- Turns the latch of a watertight deck hatch through half a turn, by hand; 40 a year.
- Datum: floor of a round well in the lid, on the turning axis.
- The well is 60 mm across. Nothing may stand more than 15.3 mm above its floor, or it would catch ropes.
- Below the floor a smooth 16.4 mm bore leads down through the lid.
- A latch cam starts 12.5 mm below the floor. It has a 10.4 mm square socket, 8.3 mm deep, and a 3.8 mm hole on its axis.
- The cam pulls down with about 60 N; turning takes about 0.9 N m.
- Rain and splashes must not pass the bore, and the handle must stay where it is left.

Forty a year, with a recessed grip and a square drive in one piece, suit powder-printed PA12: it needs no tool.

The head is 58 mm across and 15 mm high, so it stays inside the well and bears on its floor against the cam's pull. Two scoops, 13 mm deep, leave a 10 mm bar to grip. The round scoops let a fingertip 16 mm wide press no further out than about 13 mm from the axis, so two fingers need about 35 N each: firm, but within a hand's strength.

The 16 mm stem has a groove 12.4 mm across at its root and 3.4 mm wide. In the 16.4 mm bore it leaves 2.0 mm for a 2.5 mm O-ring: 20 % squeeze, which seals and adds the friction that stops drifting. A 10 mm square, 8 mm long, drives the cam. A 2.8 mm pilot hole up its middle takes a thread-forming screw through the cam.

The part in OpenSCAD (millimetres):

```openscad
// Hatch handle. z is the turning axis, upward; the well's floor is at z = -4.5.

$fn = 96;

SPIGOT_H = 17;
HANDLE_D = 58;
HANDLE_TOP = 10.5;
HANDLE_Z = -4.5;
GRIP_W = 10;
GRIP_H = 13;
STEM_D = 16;
STEM_SQUARE = 10;
SQUARE_L = 8;
STEM_SEAL_Z = -10;
STEM_GROOVE = [12.4, 3.4];
CAM_Z = -SPIGOT_H;
eps = 0.01;

r = STEM_D / 2;
top = HANDLE_TOP;
neck = STEM_GROOVE[0] / 2;
half = STEM_GROOVE[1] / 2;

module body() {
    rotate_extrude()
        polygon([
            [0, CAM_Z], [r - 0.6, CAM_Z], [r, CAM_Z + 1],
            [r, STEM_SEAL_Z - half], [neck, STEM_SEAL_Z - half],
            [neck, STEM_SEAL_Z + half], [r, STEM_SEAL_Z + half],
            [r, HANDLE_Z], [HANDLE_D / 2, HANDLE_Z],
            [HANDLE_D / 2, top - 0.6], [HANDLE_D / 2 - 0.6, top], [0, top]
        ]);
}

// finger scoops before and behind the grip, which lies athwart when locked
module scoops() {
    translate([0, 0, top - GRIP_H])
        linear_extrude(GRIP_H + eps)
            offset(r = 3) offset(delta = -3)
                difference() {
                    circle(HANDLE_D / 2 - 2.5);
                    square([HANDLE_D, GRIP_W], center = true);
                }
}

// square that drives the cam
module cam_square(corner = 1.5, bevel = 0.5) {
    p = STEM_SQUARE / 2 - corner;
    translate([0, 0, CAM_Z - SQUARE_L])
        hull()
            for (x = [-p, p], y = [-p, p])
                translate([x, y, 0]) {
                    cylinder(r1 = corner - bevel, r2 = corner, h = bevel);
                    translate([0, 0, bevel])
                        cylinder(r = corner, h = SQUARE_L - bevel + eps);
                }
}

difference() {
    union() {
        difference() {
            body();
            scoops();
        }
        cam_square();
    }
    translate([0, 0, CAM_Z - SQUARE_L - eps])
        cylinder(r = 1.4, h = 12 + eps);
}
```
